- Swinging jaw of a small air gripper; 8,000 a year. Sizes from its pivot axis, jaw upright.
- Pivot: hardened 2 mm pin, greased, in a slot 2.3 mm wide.
- Drive: a 1.5 mm pin, 6 mm inboard, moves from 0.3 mm below to 1.6 mm above pivot height and swings the jaw out. There it meets a soft bumper, which lets it rise slightly further. A second jaw reaches the same pin from the opposite side, in the same plane.
- The drive pin's carrier has a floor 2.9 mm below the pin.
- A fixed roof starts 0.65 mm inboard, 4.5 to 7 mm up; a fixed floor lies 4.2 mm down.
- Finger: two M2.5 screws, parallel to the pivot, 5 mm apart.
- At least 10 mm free between upright jaws; top at most 23 mm up.
- Load at rest: 18 N along the jaw, 0.3 N m about any axis.
- The jaw is slid in from the side before its pivot pin.

Two jaws share one short drive pin, so each arm ends in an open fork thinned to 1.05 mm of the 2.2 mm thickness. The forks pass each other, and one piece serves both sides. The fork's slot ends where the pin stops it with the eye about 0.1 mm from its pivot, which helps assembly.

The bar is 4 mm wide and 17.2 mm high. It stands 1.9 mm outboard, which leaves 11.8 mm between the jaws. At a finger thread 1.5 mm of width remains, so 300 N mm gives 300/(1.5 x 2.2²/6) = 250 MPa. Stainless 420 hardened to 50 HRC takes that, and its 2.04 mm eye can run straight on the pin.

At 8,000 a year this L-shape suits metal injection moulding. Eye and threads are finished before hardening, and the flat sides are ground after it to run in the slot. A waist under the arm clears the carrier's floor when the jaw is open and the bumper pressed in.

The part in OpenSCAD (millimetres):

```openscad
// Jaw. Both jaws are this piece. With stock and smaller holes it is the moulded blank.

$fn = 96;
eps = 0.01;

M2_5 = 2.5;
LEAD_IN = 0.3;  // chamfer where one piece enters another
PIN_D = 2;
PIN_SINK_D = 2.6;
DRIVE_PIN_D = 1.5;
PIVOT_PITCH = 12;
JAW_W = 4;
JAW_T = 2.2;
JAW_L = 17.2;
JAW_EDGE_R = 0.2;
JAW_OFFSET = 1.9;  // the bar's middle stands outboard of the pivot
HEEL_DROP = 3.5;
HEEL_R = 3;
// two M2.5 threads for the user's finger
FINGER_EDGE = 2.5;
FINGER_PITCH = 5;
FINGER_SINK_D = 2.7;
FINGER_HOLES = [for (k = [0:1]) [-JAW_OFFSET, JAW_L - FINGER_EDGE - k * FINGER_PITCH]];
PIVOT_PLAY = 0.04;
FORK_PLAY = 0.05;
EYE_D = PIN_D + PIVOT_PLAY;  // reamed, then hardened; it runs straight on its greased pin
LEVER = PIVOT_PITCH / 2;
ARM_L = 7.4;
ARM_H = 3.6;
ARM_ROOT_R = 3;
ARM_BLEND_R = 2;
ARM_TIP_R = 0.4;
// the arm's underside clears the floor of the drive pin's carrier with the bumper pressed in
WAIST_DROP = 1.3;
WAIST_END = 4.8;
WAIST_X = HEEL_DROP - WAIST_DROP;  // the heel rises to the waist at 45 degrees
// the two forks pass each other on the drive pin
FORK_START = 3.6;
FORK_T = 1.05;
FORK_W = DRIVE_PIN_D + FORK_PLAY;
FORK_ROOT = LEVER - 0.1;  // centre of the slot's end: pushed home on the drive pin, the jaw finds its pivot

stock = 0;
eye_d = EYE_D;
finger_d = M2_5;

function unit(v) = v / norm(v);

// Arc of radius r at corner q between p and n, moved into the material by inset
function corner_arc(p, q, n, r, inset) =
    let (u = unit(q - p), v = unit(n - q),
         c = cross(u, v),
         turn = atan2(c, u * v),
         centre = q + (v - u) * r / abs(c),
         start = atan2(u[1], u[0]) - 90,
         steps = ceil(abs(turn) * $fn / 360))
    [for (k = [0:steps])
        let (a = start + turn * k / steps)
        centre + (sign(c) * r - inset) * [cos(a), sin(a)]];

// Stacked rings of equal point count, each counterclockwise, joined into a solid
module skin(rings) {
    n = len(rings[0]);
    top = len(rings) - 1;
    polyhedron(
        points = [for (ring = rings) for (p = ring) p],
        faces = concat(
            [[for (i = [0:n - 1]) i]],
            [[for (i = [n - 1:-1:0]) top * n + i]],
            [for (j = [0:top - 1]) for (i = [0:n - 1])
                let (k = (i + 1) % n)
                for (f = [[j * n + i, (j + 1) * n + i, (j + 1) * n + k],
                          [j * n + i, (j + 1) * n + k, j * n + k]]) f]),
        convexity = 6);
}

// Bar along +y and arm along +x, with all edges rounded
module lever_body(stock) {
    outer = -JAW_OFFSET - JAW_W / 2;
    inner = -JAW_OFFSET + JAW_W / 2;
    r = JAW_EDGE_R + stock;
    flank = JAW_T / 2 + stock - r;
    tip_y = JAW_L - r;

    outline = [[outer, -HEEL_DROP], [0, -HEEL_DROP], [WAIST_X, -WAIST_DROP], [WAIST_END, -ARM_H / 2],
               [ARM_L, -ARM_H / 2], [ARM_L, ARM_H / 2], [inner, ARM_H / 2], [inner, JAW_L], [outer, JAW_L]];
    radii = [HEEL_R, ARM_BLEND_R, ARM_BLEND_R, ARM_BLEND_R, ARM_TIP_R, ARM_TIP_R, ARM_ROOT_R];
    count = len(outline);

    // [inset, z] up the rounded flank
    edge = concat(
        [for (a = [-90:360 / $fn:0]) [r * (1 - cos(a)), -flank + r * sin(a)]],
        [for (a = [0:360 / $fn:90]) [r * (1 - cos(a)), flank + r * sin(a)]]);

    skin([for (e = edge) concat(
        [for (i = [0:len(radii) - 1])
            for (p = corner_arc(outline[(i + count - 1) % count], outline[i], outline[i + 1], radii[i], e[0]))
                [p[0], p[1], e[1]]],
        [[inner - e[0], tip_y, e[1]], [outer + e[0], tip_y, e[1]]])]);

    // Tip of the bar
    hull()
        for (x = [outer + r, inner - r])
            translate([x, tip_y, 0])
                rotate_extrude()
                    polygon([for (e = edge) [r - e[0], e[1]]]);
}

// The jaw without its holes: bar along +y, forked arm along +x. stock stands on the faces that are ground.
module jaw_lever(stock = 0) {
    lap = JAW_T / 2 - FORK_T;
    under = -JAW_T / 2 - stock;
    half = FORK_W / 2 - stock;

    difference() {
        lever_body(stock);

        // Half-lapped fork, with lead-ins at its step, its tip and its mouth
        rotate([90, 0, 0])
            linear_extrude(2 * ARM_H, center = true)
                polygon([[FORK_START - LEAD_IN - stock - eps, under - eps], [ARM_L + eps, under - eps],
                         [ARM_L + eps, lap + LEAD_IN + eps], [ARM_L - LEAD_IN, lap],
                         [FORK_START, lap], [FORK_START, LEAD_IN - JAW_T / 2]]);
        linear_extrude(2 * JAW_T, center = true) {
            hull()
                for (x = [FORK_ROOT, 2 * ARM_L - FORK_ROOT])
                    translate([x, 0])
                        circle(half);
            polygon([[ARM_L - LEAD_IN, -half], [ARM_L + eps, -half - LEAD_IN - eps],
                     [ARM_L + eps, half + LEAD_IN + eps], [ARM_L - LEAD_IN, half]]);
        }
    }
}

// Through hole, countersunk at 90 degrees from both sides
module sunk_hole(d, sink_d) {
    face = JAW_T / 2 + stock;
    sink_r = sink_d / 2 + stock;
    cylinder(h = 2 * face + 2 * eps, d = d, center = true);
    for (side = [0, 1])
        mirror([0, 0, side])
            translate([0, 0, face - sink_r])
                cylinder(h = sink_r + eps, r1 = 0, r2 = sink_r + eps);
}

difference() {
    jaw_lever(stock);
    sunk_hole(eye_d, PIN_SINK_D);
    for (p = FINGER_HOLES)
        translate(p)
            sunk_hole(finger_d, FINGER_SINK_D);
}
```
